Beside the driver's seat of a forklift, the curved end wall has a gap between its low end panel and the guard post, and this piece closes it in front of a motor hood 764 mm high; it sees only knocks, and 100 are needed a year. Along the wall from the truck's centre line and up from the floor, the end panel's top edge is an arc of radius 1,850 that is lowest (495) at -337 and reaches 622 at +337, where the side panel's edge carries on toward a corner at (602, 730), rounded by a radius of 400 on its way to (802, 1,090), and the post's upright edge, to which the piece is welded, stands at +539 up to 1,112. The wall's outer face has a radius of 1,488, with a 20 mm flat before the post, and the driver steps in on the negative side, so nothing may reach past -100.

The piece continues the wall, so it is 6 mm S235 sheet, laser-cut flat and rolled to the wall's 1,488 mm outer radius. It ends at the post's edge, just where the tight body corner begins, so one rolling radius and a short flat are enough.

The lower edge copies both panels' edges with a gap of 0.5 mm. The upper edge is free. It starts about 80 mm on the step side of the centre line, which leaves the entry open, and climbs steeply toward a corner at 705 mm. From there it rises gently toward 775 mm, to cover most of the hood's end, and then runs up to 1,110 mm at the post, just below the end of the post's straight edge. Radii of 60 and 500 mm round the two turns, so no sharp corner faces the driver.

CAD program (build123d, mm):

```python
"""Seat trim. The origin is the centre of the wall's radius, on the floor; x points to the end wall, and z up.

Blanks are drawn in (station, z). Stations run along the middle of the wall's thickness, and the truck's centre line is at S_CENTRE.
"""

from math import cos, radians, sin
from build123d import *

SIDE, REAR_R, CORNER_R, REAR_ANGLE, WALL = 617, 1488, 135, 20, 6
BULKHEAD_X = 908
STEP_Z, PANEL_TOP, SEAM_ANGLE, SWEEP_R, WELD_GAP = 495, 1090, 13, 1850, 0.5
LAND = (SIDE - CORNER_R - (REAR_R - CORNER_R) * sin(radians(REAR_ANGLE))) / cos(radians(REAR_ANGLE))
CORNER_X = (REAR_R - CORNER_R) * cos(radians(REAR_ANGLE)) - LAND * sin(radians(REAR_ANGLE))
CORNER_MID, REAR_MID = CORNER_R - WALL / 2, REAR_R - WALL / 2
S_CORNER = CORNER_X - BULKHEAD_X
S_LAND = S_CORNER + CORNER_MID * radians(90 - REAR_ANGLE)
S_CENTRE = S_LAND + LAND + REAR_MID * radians(REAR_ANGLE)
S_SEAM = S_CENTRE - REAR_MID * radians(SEAM_ANGLE)
LEG_TOP = 245
GUARD_TOP = 2110


def outline(*corners):
    """A face through corners (x, y), rounded where a radius follows."""
    turn = sum(a[0] * b[1] - b[0] * a[1] for a, b in zip(corners, corners[1:] + corners[:1]))
    with BuildSketch() as face:
        Polygon(*[c[:2] for c in (corners if turn > 0 else corners[::-1])], align=None)
        for c in corners:
            if len(c) > 2:
                fillet(face.vertices().sort_by_distance((c[0], c[1], 0))[0], c[2])
    return face.sketch


def beside(path, gap):
    """The corners of a path that runs gap to the left of the given one."""
    points = [Vector(*c[:2]) for c in path]
    ways = [(b - a).normalized() for a, b in zip(points, points[1:])]
    moved = []
    for c, p, a, b in zip(path, points, ways[:1] + ways, ways + ways[-1:]):
        q = p + Vector(-a.Y - b.Y, a.X + b.X) * (gap / (1 + a.dot(b)))
        moved.append((q.X, q.Y, *[r - gap * (1 if a.cross(b).Z > 0 else -1) for r in c[2:]]))
    return moved


def strip(path, thickness):
    """The section of a bent sheet: path is one face, and the metal lies to its left."""
    return outline(*path, *beside(path, thickness)[::-1])


X = Vector(1, 0, 0)
Z = Vector(0, 0, 1)


def aim(at, way, across=None):
    """The place whose z axis points along way."""
    way = Vector(way)
    return Location(Plane(at, across or (X if abs(way.X) < 1e-6 else Z.cross(way)), way))


def wall_place(s, z, out=0):
    """The place on the body wall at station s: its z axis points outward, its y axis up."""
    u = min(s, 2 * S_CENTRE - s)
    angle = max(u - S_CORNER, 0) / CORNER_MID if u < S_LAND else radians(90 - REAR_ANGLE) + max(u - S_LAND - LAND, 0) / REAR_MID
    normal = Vector(sin(angle), -cos(angle))
    if u < S_LAND + LAND:
        run = min(u - S_CORNER, 0) + max(u - S_LAND, 0)
        p = Vector(CORNER_X, CORNER_R - SIDE) + normal * CORNER_MID + Z.cross(normal) * run
    else:
        p = normal * REAR_MID
    p, side = p + normal * out, 1 if s <= S_CENTRE else -1
    way = Vector(normal.X, normal.Y * side)
    return aim((p.X, p.Y * side, z), way, Z.cross(way))


def plan(inset, x0):
    """The body's outline from above, inset from its outer face."""
    y, r = SIDE - inset, REAR_R - inset
    x = (r - y * sin(radians(REAR_ANGLE))) / cos(radians(REAR_ANGLE))
    return [(x0, -y), (x, -y, CORNER_R - inset), (r / cos(radians(REAR_ANGLE)), 0, r), (x, y, CORNER_R - inset), (x0, y)]


def rolled_wall(blank):
    """A blank drawn in (station, z), rolled to the body's plan; its edges stay square to the sheet."""
    sheet = Solid.extrude(strip(plan(0, BULKHEAD_X - 50), WALL).face(), Z * (GUARD_TOP + 50))
    for wire in [blank.face().outer_wire(), *blank.face().inner_wires()]:
        cuts = []
        for edge in wire.edges():
            count = 1 if abs((edge @ 0).X - (edge @ 1).X) < 1e-6 else int(edge.length / 6) + 4
            points = [edge @ (k / count) for k in range(count + 1)]
            rails = [Edge.make_spline([wall_place(p.X, p.Y, out).position for p in points], parameters=list(range(count + 1))) for out in (-WALL, WALL)]
            cuts.append(Face.make_surface_from_curves(*rails))
        sheet = min(sheet.split(Shell(cuts), Keep.ALL), key=lambda solid: abs(solid.volume - blank.area * WALL))
    return sheet


def sweep_height(s):
    """The top edge of the end panel rises from the step on one arc."""
    return STEP_Z + SWEEP_R - (SWEEP_R ** 2 - (s - S_SEAM) ** 2) ** 0.5


def far_edge(gap=0):
    s = 2 * S_CENTRE - S_SEAM
    return [(s, sweep_height(s) + gap), (s + 265, 730 + gap, 400), (s + 465 - gap, PANEL_TOP, 250), (2 * S_CENTRE, PANEL_TOP)]


def under_sweep(gap=0):
    with BuildSketch() as blank:
        s = 2 * S_CENTRE - S_SEAM
        add(outline((S_SEAM, LEG_TOP), (s, LEG_TOP), (s, PANEL_TOP), (S_SEAM, PANEL_TOP)))
        with Locations((S_SEAM, STEP_Z + SWEEP_R + gap)):
            Circle(SWEEP_R, mode=Mode.SUBTRACT)
    return blank.sketch


def seat_trim_blank():
    s, end = S_CENTRE, 2 * S_CENTRE - S_LAND
    with BuildSketch() as blank:
        add(outline((s - 90, STEP_Z - 20), (s - 25, 705, 60), (s + 270, 775, 500), (end, 1110), (end, STEP_Z - 20)))
        add([under_sweep(WELD_GAP), outline(*far_edge(WELD_GAP), (2 * S_CENTRE, 0), (2 * S_CENTRE - S_SEAM - 1, 0))], mode=Mode.SUBTRACT)
    return blank.sketch


with BuildPart() as trim:
    add(rolled_wall(seat_trim_blank()))

result = trim.part
```
